Please design the floor that carries a drone's battery: 66 mm wide, 160 long, 60 high, 1.35 kg. Two 20 mm straps go round it, 38 mm either side of the middle. It must not shift when the drone is carried on end. Sponge pads lie under the pack and at its ends, where they are squeezed to 1.8 mm.

From the pack's centre, x to the right and y forward:
- four M3 posts below, at x ±40, y ±62;
- battery socket at 54, -38: body 14 x 28 mm, hanging 10 mm through, screws 40 mm apart along y; it must come off sideways with its leads on;
- fuse holder at 53, 23: screws 64 mm apart along y;
- a 12 mm round socket at -54, 0;
- a 6 mm aerial stem at -54, -36.

Everything goes in through an opening of 135 x 177 mm. It may get splashed when the hatch is open. 40 a year.

One laser-cut sheet with two folds does it all. It is 1.5 mm 5052-H32, which bends at an inside radius of 1.5 mm without cracking and stands splashes; it is anodised.

The floor measures 132 x 136 mm. A tongue at each end turns up into a lip 58 mm wide and 14 mm high. The lips' inner faces are 160 + 2 x 1.8 = 163.6 mm apart, so the end pads stay squeezed. With the drone on end, 13 N at the top of a lip gives 13 x 14 / 21.8 = 8 MPa at its foot. Over the lips the tray is 166.6 mm long and passes the opening.

Slots of 3.5 x 23 mm beside the pack take the straps. The battery socket's cut-out is open at the tray's edge, so the socket slides out without unsoldering its leads. Three windows of 44 x 32 mm under the pack save weight.

The part in CadQuery (millimetres):

```python
"""Battery tray."""

import math

import cadquery as cq

PLATE_T = 1.5
M3_CLEAR = 3.4
M6_CLEAR = 6.4
M12_CLEAR = 12.2
VIDEO_AERIAL_AT = (-54, -36)
HATCH_SOCKET_AT = (-54, 0)
TRAY_POSTS = (80, 124)
TRAY = (132, 136, 6)
TRAY_LIP = (58, 14)
TRAY_BEND_R = 1.5
BATTERY = (66, 160, 60)
PAD_T = 2
PAD_SQUEEZE = 0.2
STRAP_W, STRAP_T, STRAP_Y = 20, 1.5, 38
SOCKET = (14, 28)
SOCKET_AT = (54, -38)
SOCKET_LUGS = 40
FUSE_AT = (53, 23)
FUSE_LUGS = 64
TRAY_SPAN = BATTERY[1] + 2 * (PAD_T - PAD_SQUEEZE)


def rounded(points, width, height, radius):
    """Plate-thick blocks with rounded corners, centred on the points."""
    return (
        cq.Workplane("XY")
        .pushPoints(points)
        .rect(width, height)
        .extrude(PLATE_T)
        .edges("|Z")
        .fillet(radius)
    )


def tray_outline(length):
    """The tray's floor, with its two tongues that long over both."""
    strap_x = (BATTERY[0] + STRAP_T) / 2
    straps = [(x, y) for x in (-strap_x, strap_x) for y in (-STRAP_Y, STRAP_Y)]
    windows = [(0, -STRAP_Y - 4), (0, 0), (0, STRAP_Y + 4)]
    lugs = [
        (x, y + side * pitch / 2)
        for (x, y), pitch in ((SOCKET_AT, SOCKET_LUGS), (FUSE_AT, FUSE_LUGS))
        for side in (-1, 1)
    ]
    socket = (SOCKET_AT[0] + SOCKET[0] / 2, SOCKET_AT[1])  # open to the side, so that the socket comes off with its leads on
    return (
        rounded([(0, 0)], *TRAY)
        .union(cq.Workplane("XY").rect(TRAY_LIP[0], length).extrude(PLATE_T))
        .cut(rounded(straps, STRAP_T + 2, STRAP_W + 3, 1))
        .cut(rounded(windows, 44, 32, 6))
        .cut(rounded([socket], 2 * SOCKET[0] + 0.6, SOCKET[1] + 0.6, 0.8))
        .rarray(*TRAY_POSTS, 2, 2)
        .circle(M3_CLEAR / 2)
        .cutThruAll()
        .pushPoints(lugs)
        .circle(M3_CLEAR / 2)
        .cutThruAll()
        .pushPoints([HATCH_SOCKET_AT])
        .circle(M12_CLEAR / 2)
        .cutThruAll()
        .pushPoints([VIDEO_AERIAL_AT])
        .circle(M6_CLEAR / 2)
        .cutThruAll()
    )


flat, outer = TRAY_SPAN / 2 - TRAY_BEND_R, TRAY_BEND_R + PLATE_T
s = math.sqrt(0.5)
lip = (  # a lip at each end of the pack
    cq.Workplane("YZ")
    .moveTo(flat, 0)
    .threePointArc((flat + outer * s, outer - outer * s), (flat + outer, outer))
    .lineTo(flat + outer, TRAY_LIP[1])
    .lineTo(flat + TRAY_BEND_R, TRAY_LIP[1])
    .lineTo(flat + TRAY_BEND_R, outer)
    .threePointArc((flat + TRAY_BEND_R * s, outer - TRAY_BEND_R * s), (flat, PLATE_T))
    .close()
    .extrude(TRAY_LIP[0] / 2, both=True)
)
tray = tray_outline(2 * flat).union(lip).union(lip.mirror("XZ"))

result = tray
```
